Two like pins tie together the side frames of a breaker's mechanism. One is also the pivot of the cradle, the lever that is released in a trip; the other carries the rubber tube that stops it.

- Frames: 1.5 mm steel, inner faces 36.2 mm apart, with 4.1 mm holes. Outside each, 1 mm is free.
- Cradle: 2.5 mm thick, at mid-span, with a 5.1 mm bore. It swings about 23° in all.
- Sleeves either side of the cradle: 5.2 mm bore. Rubber tube: 5 mm bore.
- Load at mid-span: about 400 N from the cradle with the breaker closed, an estimate to be tested.
- Load near the ends: the handle's yoke can press on the sleeves with 615 N at each end, 1.2 mm from the frame.
- The pins must hold the frames at their distance, with no loose fasteners.
- 60,000 a year.

Bending at mid-span sets the material. Taken as a beam on free ends, the 5 mm shank sees about 295 MPa (400 N × 36.2 mm / 4 / 12.3 mm³). Mild steel yields at 235 MPa, so I choose 16MnCr5. Case hardening also gives the cradle a hard surface to turn on.

The ends have the opposite need: they must be soft enough to spin over. Only the length between the frames is hardened.

- The shank is 36.2 mm long, so its two shoulders set the frames' distance without spacers.
- The tails are 4 mm in diameter and pass through the 1.5 mm frames. At 615 N they see 49 MPa in shear.
- The spun heads are 5.5 mm across and 0.8 mm high, within the 1 mm outside.

The shape only steps down from the middle toward each end, which suits cold heading at 60,000 a year. Cradle and buffer use the same pin, so there is one tool.

The model, in FreeCAD:

```python
"""Frame pin."""

import FreeCAD as App
import Part
from FreeCAD import Vector

PIN_D = 5
TAIL_D = 4
FRAME_T = 1.5
FRAME_X = 18.1


def stepped(start, *steps):
    """A round piece along z, from its steps (diameter, length)."""
    pieces = []
    for diameter, length in steps:
        pieces.append(Part.makeCylinder(diameter / 2, length, Vector(0, 0, start)))
        start += length
    return pieces[0].multiFuse(pieces[1:]).removeSplitter()


def tail(sheet, riveted):
    """A pin's end through a sheet, before or after it is spun over."""
    return [(TAIL_D, sheet), (5.5, 0.8)] if riveted else [(TAIL_D, sheet + 1.5)]


riveted = True
half = FRAME_X
end = tail(FRAME_T, riveted)

result = stepped(-half - sum(length for _, length in end), *reversed(end), (PIN_D, 2 * half), *end)
Part.show(result)
```
